The feed roller of a taping machine pulls sealed carrier tape, 8 to 72 mm wide, at 150 mm/s against about 9 N of drag, driven by a motor that can give 1.2 N m, and this tyre gives it grip without marking the film. It goes on a metal core 38 mm in diameter that reaches from 31 mm behind to 84 mm in front of the fixed rail's inner face; the tape passes 25 mm below the core's axis and is pressed up by two bearings, 5 mm wide, with 30 N each, one directly behind that face and the other moving with the tape's front edge to between 64.4 and 69.4 mm in front of it. The rails' top corners lie 26.4 mm from the axis, the surface is wiped daily with alcohol, and 120 are wanted a year.

Grip comes from friction: 9 N of drag under 60 N of nip needs a coefficient of 9/60 = 0.15, which polyurethane should exceed, and it is soft enough not to mark the film. At 120 a year the tyre is turned and bored from cast tube, which needs no mould.

The tape's height sets the outside at 50 mm, and this clears the rails' corners by 1.4 mm. The bore is 38.06 mm, so 0.03 mm of glue fits all round the core. The motor's full 1.2 N m would load the joint with only 1,200/19/(π × 38 × 100) = 0.005 MPa.

The tyre is 100 mm long, from 16 mm behind the rail's face to the core's front end. Both bearings therefore run on it at every tape width, at least 11 mm from its ends. The outer edges have a 0.5 mm chamfer.

The part in OpenSCAD (millimetres):

```openscad
// Roller tyre.

$fn = 96;

eps = 0.01;

ROLLER_D = 50;
ROLLER_Y = [-16, 84];
CORE_D = 38;
TYRE_BORE = CORE_D + 0.06;  // room for the glue
edge = 0.5;

// A shaft along z over span, chamfered at both ends.
module shaft(d, span) {
    r = d / 2;
    rotate_extrude()
        polygon([
            [0, span[0]],
            [r - edge, span[0]],
            [r, span[0] + edge],
            [r, span[1] - edge],
            [r - edge, span[1]],
            [0, span[1]]
        ]);
}

module bore(d, span) {
    translate([0, 0, span[0] - eps])
        cylinder(d = d, h = span[1] - span[0] + 2 * eps);
}

difference() {
    shaft(ROLLER_D, ROLLER_Y);
    bore(TYRE_BORE, ROLLER_Y);
}
```
